Where a drone's boom hangs under its wing, the front one of two M5 screws needs a seat inside the wing's nose. With the leading edge and the flat underside as datum, the wing is 215 mm in chord and 28.7 mm deep with a 0.6 mm skin, the spar's web has its front face 60 mm aft, and a vertical metal bush stands 48 mm aft: its shank is 8.9 mm, and the underside of its 11 mm flange lies 12.8 mm up. Its foot, 7.2 mm below the wing's underside, rests on a metal insert in the boom, so the screw's preload passes from metal to metal and not through the seat. The screw is driven from above, tail loads and a 3 g pull-up together drag the flange down with about 230 N, and 120 pieces a year are wanted.

The piece must fill a curved nose and also hold a stepped vertical hole, which flat sheet cannot do. Sintered PA12 gives both in one piece without tooling.

I make it 16 mm wide. The 11.4 mm well for flange and screwdriver then leaves 2.3 mm of wall on each side. Below the well, a 9.2 mm hole takes the shank with a bond line.

The flange bears on the ring between 9.2 and 11 mm, about 29 mm². At 230 N that is 8 MPa, low for this nylon.

The outline lies 0.75 mm inside the wing's surface: 0.6 mm of skin and 0.15 mm of adhesive. The rear face stops 0.15 mm short of the spar's web, so load passes into both skin and spar through bonded faces. A 16 mm cross hole ahead of the bush removes about 3 g.

CAD program (CadQuery, mm):

```python
"""Front boom rib."""

import math
import cadquery as cq

GLUE = 0.15  # bond line
ROOT_CHORD = 215
SKIN = 0.6
FIT = SKIN + GLUE
EDGE = 5.6  # so much of a section's sharp tail is cut off
THICKNESS, WEDGE = 13, 14  # per cent of the chord; degrees at the trailing edge
SLOPE = math.tan(math.radians(WEDGE))
WING_FOIL = ((100 - THICKNESS / SLOPE, THICKNESS, 190), (17, THICKNESS, 62), (3.7, 8.7, 16), (-1.4, 3, 3), (7, 0, 36))
WEB_Y = 61.2  # rear face of the spars' web
CENTRE_GAUGE = 1.2
FIXINGS = (48, 140)  # the two screws of the pod, and of each boom
FIXING_RIB = 16
BUSH_LENGTH = 20
BUSH_PILOT = 7
BUSH_D = 8.9
INSERT_SUNK = 0.2
SCREW_WELL = 11.4


def roof(chord):
    return (chord + EDGE) * THICKNESS / 100


def foil_bends(corners, chord):
    """Centre, radius and the two outward normals of each rounded corner of a section."""
    k = (chord + EDGE) / 100
    tail = cq.Vector(chord + EDGE, 0, 0)
    points = [tail, *(cq.Vector(y * k, z * k, 0) for y, z, _ in corners), tail]
    normals = [cq.Vector((b - a).y, (a - b).x, 0).normalized() for a, b in zip(points, points[1:])]
    return [
        (p - (n + m) * (r / (1 + n.dot(m))), r, n, m)
        for p, (_, _, r), n, m in zip(points[1:], corners, normals, normals[1:])
    ]


def nose_rib(chord, gauge, width):
    """The nose of a section, inset by the skin and cut off square in front of the web."""
    end = WEB_Y - gauge - GLUE
    profile = cq.Workplane("YZ").moveTo(end, roof(chord) - FIT)
    # the first bend lies behind the web
    for centre, radius, n, m in foil_bends(WING_FOIL, chord)[1:]:
        start, middle, stop = (centre + way.normalized() * (radius - FIT) for way in (n, n + m, m))
        profile = profile.lineTo(start.x, start.y).threePointArc((middle.x, middle.y), (stop.x, stop.y))
    return profile.lineTo(end, FIT).close().extrude(width / 2, both=True)


bush = cq.Workplane("XY", origin=(0, FIXINGS[0], BUSH_LENGTH - BUSH_PILOT - INSERT_SUNK))

rib = (
    nose_rib(ROOT_CHORD, CENTRE_GAUGE, FIXING_RIB)
    .cut(cq.Workplane("YZ").moveTo(26, 13).circle(16 / 2).extrude(FIXING_RIB, both=True))
    .cut(bush.circle(BUSH_D / 2 + GLUE).extrude(-40))
    .cut(bush.circle(SCREW_WELL / 2).extrude(40))
)

result = rib
```
